- Covers a small motor that lies across the front of a turning disc in a hand controller.
- Datum: the disc's axis and its front face.
- Motor: 26 mm across, its axis 11.2 mm in front of the face. It runs from 42 mm on one side of the disc's axis to 15 mm on the other, and a 16 mm encoder with its plug goes on to 24 mm.
- At the 42 mm end the motor is screwed to a flat link, which closes that end.
- The disc's front is a 1.5 mm sheet lid, slotted for the motor. Two 2.2 mm tapping screws come through it at 32 mm, 12 mm apart.
- The handle swings close by in front, so extra height costs the operator travel. Turned past 135° and tilted up past 58°, its head can reach the cover; the controller keeps it out of that corner, but with the power off nothing does.
- The handle also carries a turning steel rope capstan, 6.5 mm across. With the handle tilted up to its stop at 80° and turned about 34°, the capstan's end passes 14.0 mm from the motor's axis, 8.5 mm from the disc's axis on the encoder's side.
- No load but a knock from the hand or the handle; the motor gets warm.
- 60 units a year.

Height is what matters, so the cover follows the motor. Its section is a half circle 28.8 mm across on straight sides that run back to the disc. With a 1.2 mm wall that leaves 0.2 mm round the motor, and the top stands 25.6 mm above the disc. A lower cover would not free the corner where the handle's head can strike: the motor alone stands 24.2 mm high.

An unbroken wall would not clear the handle's capstan. Its outside lies 14.4 mm from the motor's axis and the capstan's end comes within 14.0 mm, so the capstan would run 0.4 mm into the wall in the last degree or so of tilt. The wall therefore has an opening there, from y = -5 to 22 and z = -1 to 9 in the program; the capstan passes 1 mm clear of the motor's case and of the opening's edges. The warm case and part of the encoder lie bare in it.

A wall this thin over 80 mm of length suits powder-printed nylon, which is tough enough for knocks and stands the motor's warmth. It is painted.

The side toward the disc is open, because the motor reaches 1.8 mm below the disc's front face, through the lid's slot, and so is the end at the link, where I leave a 0.3 mm gap. The cavity goes on to 28 mm, past the encoder. The last 10 mm are solid and take the two tapping screws from behind, in 1.7 mm holes 7 mm deep. No screw shows on the outside. The edges of that closed end are rounded at 5 mm, where a hand may touch them.

CAD program (FreeCAD, mm):

```python
"""Motor tunnel. The X axis is the disc's axis and points away from the disc, whose front face is at x = -67; the motor lies along Y, with the link at y = -42."""

import FreeCAD as App
import Part
from FreeCAD import Vector

GAP = 0.3
THIN_WALL = 1.2
ROPE_PLAY = 0.1
WRIST_DRUM = 52
WRIST_ROPE = 0.45
WRIST_CAPSTAN = 6.5
WRIST_CENTRES = WRIST_DRUM + WRIST_ROPE + ROPE_PLAY + WRIST_CAPSTAN / 2
DISC_A = -82
DISC_T = 15
PITCH_SEAT = -42
TUNNEL_H, TUNNEL_END, TUNNEL_ROOM, TUNNEL_SCREWS = 28.8, 38, 28, [(32, -6), (32, 6)]
CAPSTAN_WAY = (-5, 22, -1, 9)  # the opening for the end of the handle's capstan: from and to in y, then in z

face = DISC_A + DISC_T


def section(inset, y):
    """The tunnel's D-shaped section at y, flat on the disc's side."""
    r = TUNNEL_H / 2 - inset
    bottom = Vector(-WRIST_CENTRES, y, -r)
    top = Vector(-WRIST_CENTRES, y, r)
    arc = Part.Arc(bottom, Vector(-WRIST_CENTRES + r, y, 0), top)
    sides = Part.makePolygon([top, Vector(face, y, r), Vector(face, y, -r), bottom])
    return Part.Face(Part.Wire([arc.toShape()] + sides.Edges))


tunnel = section(0, TUNNEL_END).extrude(Vector(0, -(TUNNEL_END - PITCH_SEAT - GAP), 0))
end_edges = [e for e in tunnel.Edges
             if e.CenterOfMass.y > TUNNEL_END - 0.01 and e.CenterOfMass.x > face + 1]
tunnel = tunnel.makeFillet(5, end_edges)

tunnel = tunnel.cut(section(THIN_WALL, TUNNEL_ROOM).extrude(Vector(0, -(TUNNEL_END - PITCH_SEAT), 0)))

y0, y1, z0, z1 = CAPSTAN_WAY
tunnel = tunnel.cut(Part.makeBox(WRIST_CENTRES, y1 - y0, z1 - z0,
                                 Vector(-WRIST_CENTRES, y0, z0)))  # from the motor's axis out through the wall

for y, z in TUNNEL_SCREWS:
    tunnel = tunnel.cut(Part.makeCylinder(1.7 / 2, 7, Vector(face, y, z), Vector(1, 0, 0)))

result = tunnel
Part.show(result)
```
